The crane's oil hoses and cable enter a harvester head over a steel shelf and must be held there, so that their tugging never reaches the fittings behind. Design one half of the clamp; two equal halves close round the lines. That makes 600 halves a year.

All four lines lie in one plane, 28 mm above the shelf. Across the shelf, from the head's middle, they sit at: −42 mm, hose of 36 mm; 4 mm, hose of 36 mm; 46 mm, hose of 24 mm; 72 mm, cable of 8 mm. The shelf has M10 threads at −74 and 90 mm.

The hoses swing and twist all day, in oil and wet. Nothing may chafe them.

The lines' height sets each half at 28 mm, so the lower one stands on the shelf and the upper one is the same part turned over.

Each hose's opening is 1 mm smaller than its hose, 35 and 23 mm, so the rubber is nipped before the halves meet on their flat faces. 0.4 mm would be too little: hoses vary by 0.5 mm or more either way, and one of 35.5 mm would lie loose in an opening of 35.6 mm. In 35 mm it is still nipped by 0.5 mm. For the cable 0.4 mm is enough. The bolts then close metal on metal and cannot crush a hose.

I cut the profile by laser from 20 mm plate of 6061-T6, which does not rust and is easy to smooth. The two bolt holes, 11 mm, are drilled edgewise. Then the halves are tumbled, which takes the burr and some tenths of a millimetre off the edge of every opening; that edge is what would cut a hose. For hoses that swing all day this is not enough, so every opening has a radius of 3 mm, milled along its edge on both sides of the plate before the tumbling. That leaves 14 mm of the plate's 20 to grip the lines.

Between the lines at least 10 mm of metal remains, and as much above the large hoses; at the plate's two faces each radius takes up to 3 mm of it. The bolts stand just outside the lines with 9 mm of wall beside the large hose and 8.7 mm beside the cable.

The part in build123d (millimetres):

```python
"""Hose clamp. One half; it meets the other on y = 0."""

import math
from build123d import *

LARGE_PORT = (27, 2, 20.5)
MAIN_PORT = (33, 2, 20.5)
GALLERIES = {"P": (4, 30, MAIN_PORT), "T": (-42, 30, MAIN_PORT), "L": (46, 22, LARGE_PORT)}
FEED_HOSE = 24
SUPPLY_HOSE = 36
LOOM = 8
CLAMP_HALF = 28
CLAMP_W = 20
CLAMP_BOLTS = (-74, 90)
HOSE_NIP, CABLE_NIP = 1, 0.4  # an opening is so much smaller than its line
MOUTH_R = 3  # of the openings' edges, so that they don't chafe the lines
CLAMPED = [(GALLERIES["P"][0], SUPPLY_HOSE), (GALLERIES["T"][0], SUPPLY_HOSE), (GALLERIES["L"][0], FEED_HOSE), (72, LOOM)]
Y = Vector(0, 1, 0)
Z = Vector(0, 0, 1)
DOWN = (Align.CENTER, Align.CENTER, Align.MAX)


def outline(*corners):
    """A closed outline: (x, y) is a sharp corner, (x, y, r) a rounded one, (x, y, r, EYE) a circle that it wraps."""
    if sum(a[0] * b[1] - a[1] * b[0] for a, b in zip(corners, corners[1:] + corners[:1])) < -1e-6:
        corners = corners[::-1]

    def tangents(circles):
        for (a, ra), (b, rb) in zip(circles, circles[1:] + circles[:1]):
            angle = math.atan2((b - a).Y, (b - a).X) - math.asin((rb - ra) / (b - a).length)
            left = Vector(-math.sin(angle), math.cos(angle))
            yield a - left * ra, b - left * rb

    circles = [(Vector(c[0], c[1]), c[2] if len(c) == 4 else 0) for c in corners]
    ways = [(end - start).normalized() for start, end in tangents(circles)]
    for k, corner in enumerate(corners):
        if len(corner) == 3:
            u, v = -ways[k - 1], ways[k]
            inward = (u + v).normalized() * (corner[2] / math.sin(math.radians(u.get_angle(v)) / 2))
            circles[k] = (circles[k][0] + inward, math.copysign(corner[2], v.cross(u).Z))
    runs, edges = list(tangents(circles)), []
    for (start, end), (following, _) in zip(runs, runs[1:] + runs[:1]):
        edges.append(Edge.make_line(start, end))
        if (following - end).length > 1e-6:
            edges.append(Edge.make_tangent_arc(end, (end - start).normalized(), following))
    return Face(Wire(edges))


def at(point, way=Z, x_dir=None):
    return Location(Plane(point, x_dir=x_dir, z_dir=way) if x_dir else Plane(point, z_dir=way))


def holes(d, *places):
    with Locations(*places):
        Hole(d / 2)


def drilled(d, depth, *places):
    """Holes into the faces that these places look out of."""
    with Locations(*places):
        Cylinder(d / 2, depth, align=DOWN, mode=Mode.SUBTRACT)


CLAMP_HOLES = [at((x, CLAMP_HALF, CLAMP_W / 2), Y) for x in CLAMP_BOLTS]

left, right = CLAMP_BOLTS[0] - 12, CLAMP_BOLTS[1] + 12
with BuildPart() as clamp:
    extrude(outline((left, 0), (right, 0), (right, CLAMP_HALF, 3), (left, CLAMP_HALF, 3)), CLAMP_W)
    for x, d in CLAMPED:
        holes(d - (CABLE_NIP if d == LOOM else HOSE_NIP), (x, 0))
    fillet(clamp.edges().filter_by(GeomType.CIRCLE).filter_by_position(Axis.Y, 0, CLAMP_HALF - MOUTH_R), MOUTH_R)  # not the outer corners
    drilled(11, CLAMP_HALF, *CLAMP_HOLES)

result = clamp.part
```
